Design the wheel that returns a rubber track at the front of a small vehicle. The belt is 8 mm thick and 1,292 long at mid-thickness. It also passes a driving wheel of 151.5 pitch diameter, 378 mm behind, and has two rows of inner teeth with 52 between them. The wheel is pressed on a knurled 60 mm metal hub, which leaves 46.5 between its flange and a circlip. Behind it, four M8 socket screws, 46 × 80 apart about the axle, must be reached from outside with a 6 mm key. A landing puts 2,200 N on the rim. It runs in grit and water, and 300 are made a year, without moulds.

The loop fixes the diameter. Two runs of 378 and about half a turn round each wheel make 1,291 mm when the wheel is 180 across, which just fills the belt.

I turn it from cast PA6 rod, which doesn't rust and needs no tool. A width of 46 leaves 3 mm to each row of teeth, and 0.5 beside the circlip for damp nylon to swell. The bore is 59.9, a press on the knurl.

Six windows are milled between diameters of 76 and 152. The screws lie on a 92 circle almost exactly at multiples of 60 degrees, so one position of the wheel opens all four to the key.

That leaves spokes 10 mm wide and a 14 mm rim. Midway between spokes the landing bends the rim with 2,200 × 77 / 8 = 21 N m, or 14 MPa. The outer edges have 2 mm chamfers, as the teeth run beside them.

The part in CadQuery (millimetres):

```python
"""Idler."""

import cadquery as cq

EDGE = 0.5  # chamfer of turned edges and lead-ins
IDLER_D = 180
B6204 = (20, 47, 14, 28.6)
WHEEL_W = 46  # between the track's rows of teeth
WHEEL_EDGE = 2
IDLER_HUB = dict(bearing=B6204, outside=60, clip=(57, 2.15, 2))  # DIN 471 60
NYLON_PRESS = 0.1  # on the hub, before its knurl is raised
IDLER_WINDOWS = (6, 76, 152, 10, 8)  # count, inner and outer diameter, spoke, corner; a hexagon key reaches the clamp screws through them


def wheel(diameter, hub):
    bore = hub["outside"] - NYLON_PRESS
    return (
        cq.Workplane("XY", origin=(0, 0, -WHEEL_W / 2))
        .circle(diameter / 2)
        .circle(bore / 2)
        .extrude(WHEEL_W)
        .faces("|Z")
        .edges(cq.selectors.RadiusNthSelector(0))
        .chamfer(EDGE)
        .faces("|Z")
        .edges(cq.selectors.RadiusNthSelector(-1))
        .chamfer(WHEEL_EDGE)
    )


def idler_windows():
    """The first spoke lies on +x."""
    count, inner, outer, spoke, corner = IDLER_WINDOWS
    plane = cq.Workplane("XY", origin=(0, 0, -WHEEL_W / 2))
    spokes = (
        plane.polarArray((inner + outer) / 4, 0, 360, count)
        .rect((outer - inner) / 2 + spoke, spoke)
        .extrude(WHEEL_W)
    )
    return (
        plane.circle(outer / 2)
        .circle(inner / 2)
        .extrude(WHEEL_W)
        .cut(spokes)
        .edges("|Z")
        .fillet(corner)
    )


windows = idler_windows().rotate((0, 0, 0), (0, 0, 1), 180 / IDLER_WINDOWS[0])

result = wheel(IDLER_D, IDLER_HUB).cut(windows)
```
